- Keeps hands from a running blower while the prefilter is out, and guides that filter.
- Datum: x from the end wall's outside, y inward from the rear wall's inside, z from the deck's top.
- Prefilter: 746 x 44 x 177 mm. It slides in through the end wall, along the rear wall, until its front is at x 749.
- Air inlet in the rear wall: x 20 to 732, z 12 to 168; 0.233 m³/s.
- The guard stands on the deck, which ends at x 600; beyond that it hangs free. Four screws through the rear wall hold its top at z 189, x 60, 271, 481 and 692.
- A hanger beam crosses above at x 93 to 137, underside z 181.6. Its two M4 nuts, at x 106 and 124, y 14, are tightened from the prefilter's space. Their studs reach down to z 187.8 and arrive sideways with the rear wall.
- A clogged prefilter presses on it with 250 Pa x 0.746 x 0.177 m = 33 N.
- 300 a year.

One folded sheet can be both screen and filter channel, so I make it from laser-cut 1.2 mm galvanised steel. Floor, screen and roof enclose 45.8 x 178.8 mm with the rear wall, which gives the prefilter 1.8 mm of play each way. A flap at the far end stops it at x 749.

The screen has 104 slots of 84 x 8 mm. They are too narrow for a finger, and since the screen is fixed, it protects with the filter out. Together they open 0.070 m², so the air passes at 0.233/0.070 = 3.3 m/s. They cover the same field as the inlet. The floor is spot-welded to the deck.

The roof just fits between filter and hanger beam, with its top at z 181.2. A slot of 32 x 14 mm in it lets a socket reach the beam's nuts. Above the roof, a lip lies against the rear wall and takes the four screws in 3.2 mm pilot holes. It is notched from z 187 up, so that the studs pass.

The model, in FreeCAD:

```python
"""Fan guard. The slotted screen behind the prefilter, which is also its channel.

The origin is the middle of the unit's footprint, at the ceiling grid, with z up. The brief's datum lies at (-605, 298.8, 300),
and its y runs the other way.
"""

import FreeCAD as App
import Part
from FreeCAD import Vector

SHEET = 1.2  # housing and decks
BEND = 2 * SHEET
FOLD_GAP = 3
TAPE_GAP = 1.0
PILOT = 3.2
LENGTH, WIDTH, HEIGHT = 1210, 600, 500
END, SIDE = LENGTH / 2, WIDTH / 2
INNER_SIDE = SIDE - SHEET
RIM_Z = HEIGHT - SHEET - TAPE_GAP  # under the cover's tape
DECK_Z = 300
EDGE = 15
HANGER_TOP = (-490, 190)
CHANNEL_STUD_PITCH = 18
INLET_X, INLET_Z = (-585, 127), (312, 468)
INLET_LIGHTS = 4
GUARD_Y, GUARD_TOP, GUARD_END, GUARD_ACCESS = 253, 480, 144, 14
GUARD_SLOT, GUARD_PITCH, GUARD_COUNT = (84, 8), (90, 12), (8, 13)
GUARD_ROW, GUARD_SCREW_Z = (INLET_X[0] + 40, INLET_X[1] - 40, INLET_LIGHTS), GUARD_TOP + 9
X, Y, Z = Vector(1, 0, 0), Vector(0, 1, 0), Vector(0, 0, 1)


def pair(offset, middle=0):
    return (middle - offset, middle + offset)


def row(first, last, count):
    return [first + (last - first) * k / (count - 1) for k in range(count)]


def block(xs, ys, zs):
    return Part.makeBox(xs[1] - xs[0], ys[1] - ys[0], zs[1] - zs[0], Vector(xs[0], ys[0], zs[0]))


def polygon(points):
    return Part.Face(Part.makePolygon(points + points[:1]))


def edges_at(shape, corners):
    """The edges along x whose y and z are among the corners."""
    return [e for e in shape.Edges
            if e.BoundBox.XLength > 1
            and any(abs(e.CenterOfMass.y - y) < 0.01 and abs(e.CenterOfMass.z - z) < 0.01 for y, z in corners)]


start, stop, face = 4 - END, GUARD_END + SHEET, GUARD_Y - SHEET
floor, edge = DECK_Z + SHEET, INNER_SIDE - 0.5
lip, top = INNER_SIDE - SHEET, GUARD_TOP + SHEET

# The channel, folded along x
section = [(edge, floor), (GUARD_Y, floor), (GUARD_Y, GUARD_TOP), (INNER_SIDE, GUARD_TOP), (INNER_SIDE, RIM_Z - 3.5),
           (lip, RIM_Z - 3.5), (lip, top), (face, top), (face, DECK_Z), (edge, DECK_Z)]
guard = polygon([Vector(start, y, z) for y, z in section]).extrude(X * (stop - BEND - start))
guard = guard.makeFillet(SHEET, edges_at(guard, [(GUARD_Y, floor), (GUARD_Y, GUARD_TOP), (lip, top)]))
guard = guard.makeFillet(BEND, edges_at(guard, [(face, DECK_Z), (face, top), (INNER_SIDE, GUARD_TOP)]))

# The flange at its end
low, high = DECK_Z + 4, GUARD_TOP - FOLD_GAP
bend = polygon([Vector(stop - BEND, face, low), Vector(stop - BEND, face, high),
                Vector(stop - BEND, GUARD_Y, high), Vector(stop - BEND, GUARD_Y, low)])
bend = bend.revolve(Vector(stop - BEND, face + BEND, low), Z, 90)
flange = block((stop - SHEET, stop), (face + BEND, edge), (low, high))
guard = guard.multiFuse([bend, flange]).removeSplitter()

# The screen's slots
cuts = []
for i in range(GUARD_COUNT[0]):
    for j in range(GUARD_COUNT[1]):
        x = sum(INLET_X) / 2 + (i - (GUARD_COUNT[0] - 1) / 2) * GUARD_PITCH[0]
        z = sum(INLET_Z) / 2 + (j - (GUARD_COUNT[1] - 1) / 2) * GUARD_PITCH[1]
        cuts.append(block(pair(GUARD_SLOT[0] / 2, x), (face, GUARD_Y), pair(GUARD_SLOT[1] / 2, z)))

# passes the studs of the rear side
cuts.append(block(pair(CHANNEL_STUD_PITCH, HANGER_TOP[0]), (GUARD_Y, SIDE), (GUARD_TOP + 7, RIM_Z)))

# a socket reaches their nuts from the intake
x1, x2 = pair(CHANNEL_STUD_PITCH / 2, HANGER_TOP[0])
y, r = SIDE - EDGE, GUARD_ACCESS / 2
access = Part.Wire([
    Part.LineSegment(Vector(x1, y - r, GUARD_TOP), Vector(x2, y - r, GUARD_TOP)).toShape(),
    Part.Arc(Vector(x2, y - r, GUARD_TOP), Vector(x2 + r, y, GUARD_TOP), Vector(x2, y + r, GUARD_TOP)).toShape(),
    Part.LineSegment(Vector(x2, y + r, GUARD_TOP), Vector(x1, y + r, GUARD_TOP)).toShape(),
    Part.Arc(Vector(x1, y + r, GUARD_TOP), Vector(x1 - r, y, GUARD_TOP), Vector(x1, y - r, GUARD_TOP)).toShape(),
])
cuts.append(Part.Face(access).extrude(Z * SHEET))

# guard head screws
for x in row(*GUARD_ROW):
    cuts.append(Part.makeCylinder(PILOT / 2, 12, Vector(x, SIDE - 6, GUARD_SCREW_Z), Y))

result = guard.cut(cuts).removeSplitter()
Part.show(result)
```
